This plate closes the bottom of a small toy robot's body and carries its battery holder. Take the plate's centre as datum, x across the robot.

Two upright plywood side plates stand on it, 35 mm deep and 2.5 mm thick (up to 2.75 with scatter). Their inner faces are at x = ±12.7. Each has a foot centred front to back: 17.1 mm wide, 2.5 mm long, with springy edges that need a slot to grip in.

The holder lies flat against the underside, 58 x 33.5 mm, and weighs 55 g with cells. Nothing may stand out below. Its two tapping screws, 2.3 mm thread, come up at x = ±6 on the centre line. They pass through this plate and bite in a wooden layer on top.

Dry indoor use. 20,000 a year, at toy cost.

The sheet is the side plates' own 2.5 mm plywood, laser cut. That thickness equals the length of the feet, so they end flush below and the holder lies flat.

Each slot is 17 mm long for a 17.1 mm foot: the 0.1 mm is what its springy edges press against. The thickest side plate grows outward from its inner face and reaches 12.7 + 2.75 = 15.45. A 2.75 mm slot about the middle of a 2.5 mm plate, x = 13.95, would end at x = 15.325, and that foot would be 0.125 mm too far out to go in. So the slots' centres are at x = ±14.075, the middle of the thickest plate, and across, the slot is 3 mm. It runs from x = 12.575 to 15.575 and leaves the thickest foot 0.125 mm on each side. A 2.5 mm foot has 0.375 mm on its outer side, and there the grip of its springy edges keeps it from rattling.

The outline is 57 x 35 mm. It backs nearly all of the holder, matches the side plates' depth, and leaves 13 mm of wood outside each slot. Corners are rounded to 1 mm.

The two screw holes are 1.8 mm for a 2.3 mm thread, so the screws bite here as well as in the layer above. The load of 55 g is about 0.5 N, which two threads in wood carry easily.

The part in build123d (millimetres):

```python
"""Floor plate."""

from build123d import *

PLY = 2.5
PLY_SCATTER = 0.25  # a side plate may be so much thicker, and grows outward
SLOT_PLAY = 0.25  # for the scatter of the cut
FOOT_TAB = 17  # slots for the side plates
PILOT = 1.8
BODY_DEPTH = 35
GAP = 25.4  # between the side plates
FLOOR_L = 57
FLOOR_R = 1
HOLDER_SCREW_X = 6

with BuildPart() as floor:
    with BuildSketch():
        RectangleRounded(FLOOR_L, BODY_DEPTH, FLOOR_R)
        with PolarLocations((GAP + PLY + PLY_SCATTER) / 2, 2):  # the middle of the thickest side plate
            Rectangle(PLY + PLY_SCATTER + SLOT_PLAY, FOOT_TAB, mode=Mode.SUBTRACT)
    extrude(amount=PLY)
    with PolarLocations(HOLDER_SCREW_X, 2):
        Hole(PILOT / 2)  # the holder's screws bite in both layers

result = floor.part
```
